- Protects the end of a level servo motor that sticks out from a robot's shoulder, where trucks and hanging loads can hit it.
- Datum: the motor's axis, with x forward and z up; y = 0 at the motor's mounting face, and the motor points to −y.
- Motor: 174 mm square to y −225, then a round encoder cap, 130 mm across, that ends at y −270. A power socket under it reaches down to z −139.
- Fixing: one upright face at y −30, below the motor, with two M8 threads at x ±55, z −198. Nothing else nearby can carry it.
- The motor needs free air, and its cables must stay reachable.
- Foundry dust and splashes.
- 1,000 a year.

With one fixing face, the guard is a bracket: a foot on the face, a shelf under the motor and a shield across its end. The shelf carries the shield 280 mm out on two screws, so the plate is 8 mm S235. It is laser cut and bent with 8 mm inner radii.

A hanging load of 100 kg that swings at 1 m/s brings 50 J, and sets both the plate and the gap between shield and motor. With 6 mm plate and a gap of 12 mm, a push of 0.9 kN level with the motor's axis would bend the shield onto the motor, and take up only 5 J. The shelf's section is 144 × 8 mm: it yields at 2.2 kN, and has taken up the 50 J at 3 kN, when the shield has come 27 mm nearer at the axis and 38 mm at the top of the encoder cap. The gap is 40 mm. Each screw then bears about 13 kN, well within an M8 of class 12.9. A guard that has been bent so is replaced. A truck brings far more, and must be kept off by posts on the floor, outside the arm's swing; they are asked of whoever lays out the robot's cell.

The shelf's top lies at z −161, 22 mm under the socket. The shield's inner face is at y −310, 40 mm beyond the motor's end, and it rises to z 138, above the motor's top at 87. Two wings, 35 mm deep, are bent back along its sides. They stiffen the shield and bring it to 176 mm, about the motor's own width.

Top and sides stay open for air and cables. The foot has two 9 mm holes for the M8 screws, which are 20 mm long to reach 12 mm into their threads. The shield has two further holes of 10 mm.

The model, in FreeCAD:

```python
"""Guard for the shoulder's motor, drawn in the robot's frame: the motor's axis lies at x 312, z 670, and its mounting face at y -70."""

import FreeCAD as App
import Part
from FreeCAD import Vector
import math

SHOULDER_X = 312
SHOULDER_Z = 670
CLEARANCE = {4: 4.5, 5: 5.5, 6: 6.6, 8: 9, 10: 11, 12: 13.5, 16: 17.5, 20: 24}
J2_GUARD_THICK = 8
FOOT_RIGHT = -100

J2_GUARD_BOLTS = [Vector(SHOULDER_X + x, FOOT_RIGHT, 472) for x in (-55, 55)]


def outline(points):
    """A face in XY through corners (x, y, radius)."""
    corners = []
    for i, (x, y, radius) in enumerate(points):
        point = Vector(x, y, 0)
        if not radius:
            corners.append([point])
            continue
        into = (point - Vector(*points[i - 1][:2])).normalize()
        out = (Vector(*points(i + 1)[:2]) if callable(points) else Vector(*points[(i + 1) % len(points)][:2])) - point
        out.normalize()
        half_turn = into.getAngle(out) / 2
        setback = radius * math.tan(half_turn)
        inward = (out - into).normalize()
        middle = point + inward * (radius / math.cos(half_turn) - radius)
        corners.append([point - into * setback, middle, point + out * setback])
    edges = []
    for corner, following in zip(corners, corners[1:] + corners[:1]):
        if len(corner) == 3:
            edges.append(Part.Arc(*corner).toShape())
        edges.append(Part.LineSegment(corner[-1], following[0]).toShape())
    return Part.Face(Part.Wire(edges))


def plan(points, z0, z1):
    """A pad drawn from above (x, y)."""
    pad = outline(points).extrude(Vector(0, 0, z1 - z0))
    return pad.translated(Vector(0, 0, z0))


def end(points, x0, x1):
    """A pad drawn from the front (y, z)."""
    pad = outline(points).extrude(Vector(0, 0, x1 - x0))
    # A third of a turn about the diagonal takes x to y, y to z and z to x.
    pad.Placement = App.Placement(Vector(x0, 0, 0), App.Rotation(Vector(1, 1, 1), 120))
    return pad


def pierce(places, diameter, reach):
    """Plain holes along y that run as far to each side of their points."""
    return [Part.makeCylinder(diameter / 2, 2 * reach, place - Vector(0, reach, 0), Vector(0, 1, 0)) for place in places]


def folded(path, thickness, radius):
    """The outline of a bent strip: path is one face of it, and the metal lies to its left."""
    points = [Vector(*point) for point in path]
    ways = [(b - a).normalize() for a, b in zip(points, points[1:])]
    near, far = [], []
    for point, into, out in zip(points, [ways[0], *ways], [*ways, ways[-1]]):
        turn = into.cross(out).z
        across = point + Vector(0, 0, 1).cross(into + out) * (thickness / (1 + into.dot(out)))
        bent = abs(turn) > 1e-6
        near.append((point.x, point.y, bent * (radius + thickness * (turn > 0))))
        far.append((across.x, across.y, bent * (radius + thickness * (turn < 0))))
    return near + far[::-1]


# The shield stands 40 mm off the motor's end, so that the shelf can bend under a hit.
outer, low, top, half, bend, foot = -388, 501, 808, 72, 8, FOOT_RIGHT - J2_GUARD_THICK
wide = half + bend + J2_GUARD_THICK
part = end(folded([(outer, top), (outer, low), (foot, low), (foot, 453)], J2_GUARD_THICK, bend), SHOULDER_X - half, SHOULDER_X + half)
wings = [(SHOULDER_X - wide, outer + 35), (SHOULDER_X - wide, outer), (SHOULDER_X + wide, outer), (SHOULDER_X + wide, outer + 35)]
part = part.fuse(plan(folded(wings, J2_GUARD_THICK, bend), low + 28, top)).removeSplitter()
holes = pierce(J2_GUARD_BOLTS, CLEARANCE[8], 10)
holes += pierce([Vector(SHOULDER_X + x, outer, SHOULDER_Z + z) for x, z in [(-50, 100), (50, 25)]], 10, 10)

result = part.cut(holes).removeSplitter()
Part.show(result)
```
